- Covers the air opening in each end of a 3D scanner's housing. A fan inside moves air from one end to the other.
- The seat is a pocket of 60 × 76 mm with 6 mm corner radii, between 1 and 2.8 mm deep because the housing's end slopes.
- Behind it the opening is 52 × 68 mm, which leaves a ledge 4 mm wide all round.
- 52 W must leave with the air, at about 10 K rise.
- It must keep out fingers and chips, and stand a push with the thumb.
- Foundry dust and mist; nothing may come loose above the casting.
- 400 a year.

Carrying off 52 W at 10 K takes about 4.3 litres of air a second. Twenty slots of 21 × 4 mm give 1,610 mm², so the air passes at 2.7 m/s, which a small fan manages. Slots 4 mm wide keep out fingers and the larger chips. Fine dust gets through.

The slots stand in two columns of ten. The bars between them are 2.4 mm wide, and a 6 mm rib down the middle halves their span, so a thumb does not bend them. All slots lie inside the opening, and none is wasted over the ledge.

The plate is laser-cut from 1.5 mm aluminium, between the pocket's two depths, so it stands 0.5 mm proud at one edge and lies 1.3 mm deep at the other. It is 59.6 × 75.6 mm, 0.2 mm smaller than the pocket on each side. It is bonded to the ledge, as a screw could drop onto the casting. Tumbling takes off the burrs before coating.

CAD program (CadQuery, mm):

```python
"""Grille."""

import cadquery as cq

THIN = 1.52
GRILLE_HALF = (30, 38)
SLOT_PITCH = 6.4

result = (
    cq.Workplane("XY")
    .rect(2 * (GRILLE_HALF[0] - 0.2), 2 * (GRILLE_HALF[1] - 0.2))
    .extrude(THIN)
    .edges("|Z")
    .fillet(6)
    .cut(
        cq.Workplane("XY")
        .rarray(27, SLOT_PITCH, 2, 10)
        .slot2D(21, 4)
        .extrude(THIN)
    )
)
```
